A robot sets box magazines into a two-bay rack on its own deck. This piece is the rack's floor and joins the upright walls to the deck's tray. Datum: middle of the floor's upper face.

- Two magazines, 150 x 97 mm and 2.5 kg each, stand flat in bays centred at y = ±53.5, long side along x.
- Walls are 8 mm thick, with M4 threads 13 mm deep in their lower edges:
  - three along x, 96 mm long, at y = 0 and ±107; threads at x = ±34
  - four along y, 64 mm long, at x = ±80 and y = ±53.5; threads 18 mm either side of their middles
- The tray below is 6 mm thick, with M4 threads at (±62, ±93).
- A magazine may push a wall's top, 170 mm up, with 20 N.
- Required: 100 a year, low mass, no rust.

Everything here lies in one plane, so the base is a 5 mm plate of 6061, cut by laser and anodised. At 174 x 228 mm it reaches 3 mm beyond the walls all round.

The walls are screwed from below and the base from above, so it is countersunk on both faces. An M4 head takes 2.2 mm, which leaves at least 2.5 mm of metal under it. The upper heads lie 0.2 mm below the floor, so a magazine stands flat over them.

A push of 20 N at a wall's top tries to tip it over its own edge, 4 mm from the screws: 20 x 170 / 4 = 850 N, or 425 N for each of two M4 screws. They bear that easily.

Four windows of 58 x 64 mm take away 0.2 kg. Each magazine still rests on a border at least 11 mm wide and a 10 mm web.

The part in OpenSCAD (millimetres):

```openscad
// Rack base.

$fn = 96;

PLATE = 5;
RACK_L = 160;
BAY = 107;
CROSS_WALL = 96;  // width
END_WALL = 64;
SCREW = 4;
CLEAR = 4.5;
eps = 0.01;

module rounded_rectangle(x, y, r) {
    offset(r = r) square([x - 2 * r, y - 2 * r], center = true);
}

// For an ISO 10642 head, whose top lies at the origin.
module countersunk(d, clear, depth) {
    rotate_extrude()
        polygon([
            [0, 1],
            [1.12 * d + 1, 1],
            [clear / 2, clear / 2 - 1.12 * d],
            [clear / 2, -depth - eps],
            [0, -depth - eps]
        ]);
}

module rack_screws() {
    for (x = [-62, 62], y = [-(BAY - 14), BAY - 14])
        translate([x, y, -0.2])  // their heads lie under the bays' floor
            countersunk(SCREW, CLEAR, PLATE);
}

// Driven from below, up into the walls.
module wall_screw() {
    translate([0, 0, -PLATE]) rotate([180, 0, 0]) countersunk(SCREW, CLEAR, PLATE);
}

module wall_screws() {
    for (y = [-BAY, 0, BAY], side = [-1, 1])
        translate([side * (CROSS_WALL / 2 - 14), y, 0]) wall_screw();
    for (x = [-1, 1], y = [-1, 1], side = [-1, 1])
        translate([x * RACK_L / 2, y * BAY / 2 + side * (END_WALL / 2 - 14), 0]) wall_screw();
}

difference() {
    translate([0, 0, -PLATE])
        linear_extrude(PLATE)
            difference() {
                rounded_rectangle(RACK_L + 14, 2 * BAY + 14, 4);
                for (x = [-34, 34], y = [-BAY / 2, BAY / 2])
                    translate([x, y]) rounded_rectangle(58, 64, 8);
            }
    rack_screws();
    wall_screws();
}
```
